- Joins the thin lower skirt of a mobile robot to its base plate, at the flat sides.
- Skirt: 1.5 mm steel sheet, upright, painted after this part is on it. Its top edge stands 131 mm above the base plate. No fixing may show outside.
- Base plate: 6 mm steel, can be tapped. Its edge ends 2 mm inside the skirt's inner face. Its underside can't be reached when the skirt is fitted.
- Room on the plate: 145 mm along the skirt, 28 mm inward. Clear above for a screwdriver.
- The skirt must come off for service and go back to the same place.
- Load: knocks of up to 200 N from trolleys and shoes, in any direction.
- Four a robot, 2,000 a year.

No fixing may show, so this part is spot welded inside the skirt before painting, and the skirt is screwed down from above. An angle does it: one leg against the skirt, the other on the base plate.

The upright leg is 100 mm, the leg on the plate is 22 mm, and the piece is 60 mm long. The upright leg gives a flat of about 92 × 60 mm for the spots, with one row near its top edge. The sheet is S235, 4 mm, and pickled, as mill scale spoils spot welds. It is thicker than the skirt, so the spots are set for the unequal sheets.

Two M5 screws stand 28 mm apart, so the skirt can't twist about one of them and returns to its place. They are 10 mm long: 4 mm for the foot and 6 mm for the plate's full thread. They sit 14 mm from the skirt, which leaves just over 5 mm between each head and the upright leg, and 1 mm to the bend. That also puts them 12 mm in from the plate's edge.

The knocks set these sizes. 200 N inward at the skirt's top edge is 200 × 131 = 26,200 N mm. In the skirt's own 1.5 mm sheet, 48 mm long, the bend's section would be 48 × 1.5² / 6 = 18 mm³: about 1,460 MPa, where DC01 yields at 280 at most. Even if the skirt's corners took two thirds of it, such a foot would bend; alone it would hold 200 N only up to 19 mm above the plate, as the section through the screw holes would have just 37 × 1.5² / 6 = 13.9 mm³. With 4 mm and 60 mm, the bend has 60 × 4² / 6 = 160 mm³ and sees 164 MPa. The section through the screw holes has 49 × 4² / 6 = 131 mm³ and sees about 200, against 235 for S235.

The upright leg is tall to back the thin skirt, of which 31 mm stand free above it. If only 60 mm of the skirt's length bends there, it sees 200 × 31 / 22.5 = 276 MPa; above a 22 mm leg it would be 969. A soft sheet may still keep a slight dent at its top edge, though the foot stays straight. The leg can't go higher, as the nut of a button in the skirt sits just above it.

It is laser cut and bent once, with an inner radius of 4 mm, and powder coated together with its skirt. The screw holes are drilled after bending: their edges are just 3 mm from the bend, which would pull them oval.

CAD program (FreeCAD, mm):

```python
"""Skirt foot. An angle that is spot welded inside the skirt, and screwed onto the base from above.

y points up from the base plate's top face, and z outward from the skirt's inner face; x runs along the skirt.
"""

import math
import FreeCAD as App
import Part
from FreeCAD import Vector

FOOT_T = 4  # S235; holds a knock of 200 N at the skirt's top edge
FOOT_L = 60
FOOT_W = 22
FOOT_H = 100  # backs the thin skirt
FOOT_SCREW_IN = 14
FOOT_SCREW_PITCH = 28
CLEAR = {3: 3.4, 4: 4.5, 5: 5.5, 6: 6.6, 8: 9, 10: 11, 12: 13.5}


def folded(height, width, t, x):
    """The section, at x, of a sheet with a square bend of inner radius t."""
    outer = 2 * t

    def at(y, z):
        return Vector(x, y, z)

    def bend(radius):
        """The middle of the bend's arc of this radius."""
        d = radius * math.sqrt(0.5)
        return at(outer - d, -outer + d)

    edges = [
        Part.LineSegment(at(height, 0), at(outer, 0)),
        Part.Arc(at(outer, 0), bend(outer), at(0, -outer)),
        Part.LineSegment(at(0, -outer), at(0, -width)),
        Part.LineSegment(at(0, -width), at(t, -width)),
        Part.LineSegment(at(t, -width), at(t, -outer)),
        Part.Arc(at(t, -outer), bend(t), at(outer, -t)),
        Part.LineSegment(at(outer, -t), at(height, -t)),
        Part.LineSegment(at(height, -t), at(height, 0)),
    ]
    return Part.Face(Part.Wire([edge.toShape() for edge in edges]))


FOOT_HOLES = [Vector(s * FOOT_SCREW_PITCH / 2, 0, -FOOT_SCREW_IN) for s in (1, -1)]

t = FOOT_T
foot = folded(FOOT_H, FOOT_W, t, -FOOT_L / 2).extrude(Vector(FOOT_L, 0, 0))
for mouth in FOOT_HOLES:
    foot = foot.cut(Part.makeCylinder(CLEAR[5] / 2, t, mouth, Vector(0, 1, 0)))

result = foot
Part.show(result)
```
